A fingertip on a toy quadcopter's flank has to work a small switch inside the hull, and this button passes the push on. Take the end of the switch's plunger as datum, with distances outward in mm. The hull's inner face is at about 2.8 and its outer face at 3.8, with a round hole 3.4 across on the plunger's axis; the hole is split along its middle between two shells, which close round the button. The circuit board's top lies 0.7 below that axis, and its edge is at 0.8. The plunger is 1.7 wide, moves 0.2 and takes 2.2 N. The button must not fall out or jam, and 100,000 are needed a year.

The hole is split between the shells, so the button can be laid in before the hull closes and needs no fastening. It is moulded in ABS.

A round knob 3 mm across runs in the 3.4 mm hole with 0.2 mm of play all round. It stands 0.9 mm out of the hull, so it is still proud after its 0.2 mm of travel. Its rim is rounded to 0.4 mm for the fingertip.

Behind the wall, a flange of 5 x 4.4 mm is wider than the hole each way and traps the button. It is 1.1 mm thick and stays 0.5 mm clear of the board's edge, more than the travel.

From the flange a tail 1.3 mm long reaches in to the plunger. It is 3 mm wide, so it covers the plunger even if the button sits to one side. At 1.3 mm high it lies just above the board, which keeps the button from tipping as the hull is closed.

The part in CadQuery (millimetres):

```python
"""Switch cap. The origin is on the knob's axis at the flange's inner face, 1.3 mm outward of the plunger's end; +x points outward and +z up.
SWITCH_X, CAP_X, KNOB_END and PLUNGER_X are measured from the craft's middle."""

import cadquery as cq

SWITCH_X = 12.2
SWITCH_BODY = (2.9, 3.5, 1.35)
PLUNGER_OUT = 0.65
KNOB_D = 3
KNOB_END = 19
CAP_X, CAP_FLANGE, CAP_TAIL = 15.6, (1.1, 5, 4.4), (3, 1.3)  # its tail lies on the board
PLUNGER_X = SWITCH_X + SWITCH_BODY[0] / 2 + PLUNGER_OUT

flange = cq.Workplane("YZ").rect(*CAP_FLANGE[1:]).extrude(CAP_FLANGE[0]).edges("|X").fillet(0.8)
knob = (
    cq.Workplane("YZ")
    .workplane(offset=CAP_FLANGE[0])
    .circle(KNOB_D / 2)
    .extrude(KNOB_END - CAP_X - CAP_FLANGE[0], taper=0.6)
    .faces(">X")
    .edges()
    .fillet(0.4)
)
tail = cq.Workplane("YZ").rect(*CAP_TAIL).extrude(PLUNGER_X - CAP_X).edges("|X").fillet(0.3)

result = flange.union(knob).union(tail)
```
